We need a wall round the rear left caster of a warehouse robot, to keep what the wheels throw up out of the body. Take the swivel axis and the top of the 10 mm steel floor plate as datum; X is forward, Y left.

- The caster turns in a 156 mm hole in the floor; its wheels sweep a radius of 74 mm. Its mounting plate starts 59 mm up.
- Toward -Y a 15 mm beam crosses the wall's line. Feet beside it reach X ±34 and come as near as Y -77.
- A gear unit lies across the front, its axis at X 120, 55 mm up. It is 120 mm in diameter from Y -117 to -39, 108 mm from there to Y 10, then 80 mm square.
- Three more neighbours stand on the floor outside the wall: a bracket's foot, 2.5 mm thick, with its nearest corner at X -52, Y -65, an upright frame plate with its nearest corner at X 47, Y 70, and a cable tie mount, 19 mm square and glued down, with one side along the wall and its nearest corner at X -70, Y -45.

The loads are only grit and knocks, in a dry, dusty hall. We build 300 a year.

The wall has to follow the hole, leave the beam free and pass under the gear unit. A 4 mm strip of S235 does this: it is laser cut flat with its step, rolled, and welded to the floor.

- The inside diameter is 156 mm, flush with the hole, so no ledge collects grit.
- It covers 300°. The 60° opening faces the beam and also clears the feet, which a closed ring would hit.
- It stands 45 mm high, 14 mm below the caster's mounting plate.
- Over 82° beside the opening it is only 13 mm high. Its edge there passes the gear unit with 2.6 mm to spare, and the housing itself fills most of the step.
- Where full height begins again, the wall stands 4 mm behind the square part of the unit.
- The bracket's foot and the tie mount are only 1.2 mm outside the wall and the frame plate 2.3 mm, too little for a weld bead. The wall is therefore welded from outside in short runs, with 20 mm left bare at the corners of the foot and the plate, and 30 mm along the mount.

The model, in CadQuery:

```python
"""Stepped guard. The gear unit fills most of its step.

Z is the swivel axis and Z = 0 the top of the floor, but the guard is drawn turned: rotate it by -60 degrees about Z to bring its opening to -Y.
"""

import cadquery as cq

GUARD_T = 4
CASTER_ROOM = 156
WELL_H, WELL_GAP, WELL_STEP = 45, 60, (82, 13)  # height, open angle, and the angle and height of the step under the gear unit


def caster_guard(angle, start=0):
    return (
        cq.Workplane("XZ")
        .moveTo((CASTER_ROOM + GUARD_T) / 2, (WELL_H + start) / 2)
        .rect(GUARD_T, WELL_H - start)
        .revolve(angle, (0, 0, 0), (0, 1, 0))
    )


def make_caster_guard():
    """The wall at full height all along. Its gap lets the beam through"""
    return caster_guard(360 - WELL_GAP)


guard = make_caster_guard().cut(caster_guard(*WELL_STEP))

result = guard
```
